- Keeps rain out under the screen surround on the deck of an outdoor robot.
- Datum: the middle of the surround; the first size of each pair runs along the robot.
- Surround: flat underside 166 by 232, corner radius 12. Fixed supports hold it 1 mm above the deck.
- The four supports are hexagonal pillars, 8.1 over their corners, at ±60 and ±105. They rise through 12 mm holes in the deck.
- The screen's lead comes up through a 24 mm hole in the middle.
- The deck is 3 mm plastic and gives way if pressed hard.
- The deck may shift by up to 2 mm any way under the surround, which stays with its supports.
- It must not show round the edge.
- 60 a year.

The gap is fixed at 1 mm, so the foam's thickness sets the squeeze. Closed-cell EPDM foam 1.5 mm thick is pressed by a third. It is self-adhesive and must be stuck to the surround's underside, not to the deck. On a deck that lies 2 mm off, it would show 1.5 mm past the surround and catch on the pillars, which have only 0.45 mm of room in its holes. Laser cutting needs no die for 60 a year.

The outline is 165 by 231 mm, half a millimetre inside the surround all round.

A full pad would press on the deck over 3.6 times the area, so I open the middle to 146 by 188 mm. The lead's hole lies inside that opening.

The deck's four holes are leaks too, so the long way across gets strips 21.5 mm wide that surround them. The pillars pass through 9 mm holes in the foam. Outside each 12 mm deck hole, 4.5 mm of foam still seals, or 2.5 mm when the deck lies 2 mm off.

The model, in build123d:

```python
"""Bezel gasket."""

from functools import cache
from build123d import *

HEAD = {3: 5.5, 4: 7.0, 5: 8.5, 6: 10.0, 8: 13.0}
GASKET = 1.5
BEZEL_SIZE = (166, 232, 10)
BEZEL_SCREW_X = 60
RAIL_Y = 105


def corners(w, h):
    return [(x * w / 2, y * h / 2) for x in (-1, 1) for y in (-1, 1)]


@cache
def make_bezel_gasket():
    length, width, _ = BEZEL_SIZE
    with BuildPart() as gasket:
        with BuildSketch():
            RectangleRounded(length - 1, width - 1, 11.5)
            RectangleRounded(length - 20, width - 44, 6, mode=Mode.SUBTRACT)
            with Locations(*corners(2 * BEZEL_SCREW_X, 2 * RAIL_Y)):
                Circle(HEAD[4] / 2 + 1, mode=Mode.SUBTRACT)
        extrude(amount=GASKET)
    return gasket.part


result = make_bezel_gasket()
```
